This is the pivot at the foot of the cylinder that raises a manipulator arm. The cylinder swings on it through the arm's whole travel.

Datum: the middle of the joint. The cylinder's eye is 25.4 mm wide and has a 25 mm bronze bush, 25 mm long. On each side of the eye stands a titanium lug, from 13 to 35.5 mm out, bored 25 mm. Nothing may stand out beyond the lugs.

One M6 set screw enters one lug square to the pivot's axis, 25 mm from the datum, and its tip stops 11 mm from the axis. It alone must keep the pivot from wandering out.

At full oil pressure the 45 mm cylinder pushes 33.4 kN. The joint is open to seawater, and the crew must be able to strip it on deck. Four a year.

Stainless 316 bar stands seawater and runs well in bronze. The pin is turned to 24.96 mm, which slides through the 25 mm bores by hand, and is 71 mm long, flush with the lugs.

Shear is low: 33.4 kN over two sections of 489 mm² is 34 MPa. Bending governs. With the load spread evenly in eye and lugs, 16.7 kN × 18 mm gives 300 N m and 197 MPa at the middle, just under the 205 MPa yield of annealed 316. The middle therefore stays plain.

The set screw drops into a groove 22 mm in diameter and 6.4 mm wide. It lies inside the lug, where the bending has fallen to about 70 N m, or 67 MPa on the smaller section. There is a groove at +25 and at −25 mm, so the pin can go in either end first.

CAD program (FreeCAD, mm):

```python
"""Foot pin."""

import FreeCAD as App
import Part
from FreeCAD import Vector

LEAD_IN = 0.5
NOSE_HALF = 35.5
CYLINDER_PIN = 25
FOOT_LOCK, FOOT_GROOVE = 25, 22  # the set screw's place along the pin, and its groove's diameter

r, root = CYLINDER_PIN / 2 - 0.02, FOOT_GROOVE / 2
pin = Part.makeCylinder(r, 2 * NOSE_HALF, Vector(0, 0, -NOSE_HALF))
pin = pin.makeChamfer(LEAD_IN, [e for e in pin.Edges if isinstance(e.Curve, Part.Circle)])

for z in (-FOOT_LOCK, FOOT_LOCK):
    base = Vector(0, 0, z - 3.2)
    groove = Part.makeCylinder(r + 1, 6.4, base).cut(Part.makeCylinder(root, 6.4, base))
    pin = pin.cut(groove)

result = pin
Part.show(result)
```
